Four of these hold the plastic skirt round a reception robot's base to its steel chassis plate. Datum: the point where the plate's underside, extended outward, meets the skirt's inner wall.

- The wall is 3 mm ABS and leans outward by 1.3 mm over the first 28 mm downward. Its curve has a radius of roughly 240 mm at the front two places and 300 mm at the rear two. Glue is allowed here.
- The plate is 4.76 mm thick, with an M4 thread 52 mm inward from the wall. The screw goes in from below.
- A rubber edge begins 36 mm below the plate.
- The skirt weighs about 1 kg; shoes and trolleys knock against it.
- The skirt must come off with a hand tool and go back to the same height.
- 480 a year.

The part joins a glued face to a screwed one across 52 mm, so it is a bracket with a deep root. Knocks on the skirt load the glue in peel, and a tall bond face counters that: 28 mm high and 16 mm wide, or about 450 mm². It leans outward by 1.1 mm, so the glue is 0.2 mm thicker at its foot than at its top. Over 16 mm the wall's curve departs from flat by at most 16² / (8 × 240) = 0.13 mm. The glue fills both.

The top is flat and bears on the plate's underside, so the skirt returns to the same height each time. Under the screw the arm is 6 mm thick. An M4 × 12 then reaches through the whole thread of the plate. From there a web deepens toward the wall, where the bending is greatest, and still ends 8 mm above the rubber edge.

Sintered PA12 needs no tool, and many fit into one build. Nobody sees the part, so it stays unpainted.

The model, in build123d:

```python
"""Tub lug. Bonded in the tub and screwed to the chassis from below."""

from build123d import *

CUT = Mode.SUBTRACT
CLEAR = {3: 3.4, 4: 4.5, 5: 5.5, 6: 6.6, 8: 9}  # clearance holes for metric screws
LUG_REACH = 52


def rods(starts, way, d, length, mode=Mode.ADD):
    add([Solid.make_cylinder(d / 2, length, Plane(tuple(start), z_dir=way)) for start in starts], mode=mode)


def bores(starts, way, d, length):
    rods(starts, way, d, length, CUT)


DOWN = Vector(0, 0, -1)

with BuildPart() as piece:
    with BuildSketch(Plane.XZ):
        Polygon((0, 0), (-LUG_REACH - 8, 0), (-LUG_REACH - 8, -6), (-LUG_REACH + 8, -6), (-4, -28), (1.1, -28), align=None)
    extrude(amount=8, both=True)
    bores([(-LUG_REACH, 0, 0)], DOWN, CLEAR[4], 6)

result = piece.part
```
